- Facing for a satellite's flat solar panel; one is bonded to each side of a honeycomb core.
- Core: 745 x 846 x 18 mm. Datum: its middle, x level, y up.
- Six M6 screws pass at x = -240, 0 and 240, y = ±411 mm.
- Four sleeves, 6 mm across, carry wires through: at (-238.8, -367.9), (-238.8, 391.9), (-338.4, -379.9) and (-338.4, 403.9).
- The outer side carries about 0.7 kg of brittle solar cells on film, so the panel must hardly bend.
- Launch: 5 g square to the panel, about 150 N in all.
- In sunlight it reaches about 80 °C, and sheds heat from both sides.
- Two a year.

In a sandwich the skins carry the bending and the core only keeps them apart, so they can be very thin. I use 0.5 mm of 6061-T6. Two such skins 18.5 mm apart are 0.5 x 18.5² / 2 = 86 against 1/12 for a single 1 mm sheet: about 1,000 times as stiff for the same metal.

If the panel spans 822 mm between its screw rows, 150 N bends it with 15.4 N m. The skins then see 15,400 / (745 x 0.5 x 18.5) = 2 MPa. Stiffness and handling set the thickness, not strength.

Laser cutting gives outline and holes in one setting. The screw holes are 6.6 mm and the sleeves' 6.1 mm, close enough to centre them. Both faces use the same sheet the same way round, so the holes line up. Black paint helps it radiate.

CAD program (CadQuery, mm):

```python
"""Fore panel skin."""

import cadquery as cq

CLEAR = {3: 3.4, 4: 4.5, 5: 5.5, 6: 6.6, 8: 9, 10: 11}
ZENITH_Y = 335
CARBON_T = 0.5  # honeycomb panels
SOLAR_H, SOLAR_SCREW_Z, SOLAR_SCREWS = 846, 411, (-240, 0, 240)
FORE_SPAN = (-410, ZENITH_Y)  # along y
CELL = (79, 40)
CELL_PITCH = (79.6, 41.4)
ROWS = 18
FILM_MARGIN = 12
FILM_RISE = 12
FEED_SLEEVE = (6, 4)
BUS_LUG, BUS_LUG_X = (8, 8), -3 * CELL_PITCH[0]  # a bar's solder lug: across, and how far beyond the cells; it lies over its lead's sleeve
STRING_END = ((ROWS - 1) * CELL_PITCH[1] + CELL[1]) / 2
SOLAR_FEEDS = [(BUS_LUG_X, FILM_RISE + side * (STRING_END + BUS_LUG[1])) for side in (-1, 1)]
CLAMP_FEEDS = [(-4 * CELL_PITCH[0] - 20, FILM_RISE + side * (STRING_END + FILM_MARGIN + 8)) for side in (-1, 1)]  # for the leads of the fore panel's diode


def length(span):
    return span[1] - span[0]


SOLAR_FOOT, SOLAR_HEAD = ([(x, side * SOLAR_SCREW_Z) for x in SOLAR_SCREWS] for side in (-1, 1))

result = (
    cq.Workplane("XY")
    .rect(length(FORE_SPAN), SOLAR_H)
    .extrude(CARBON_T)
    .faces(">Z")
    .workplane(origin=(0, 0, 0))
    .pushPoints(SOLAR_FOOT + SOLAR_HEAD)
    .hole(CLEAR[6])
    .faces(">Z")
    .workplane(origin=(0, 0, 0))
    .pushPoints(SOLAR_FEEDS + CLAMP_FEEDS)
    .hole(FEED_SLEEVE[0] + 0.1)
)
```
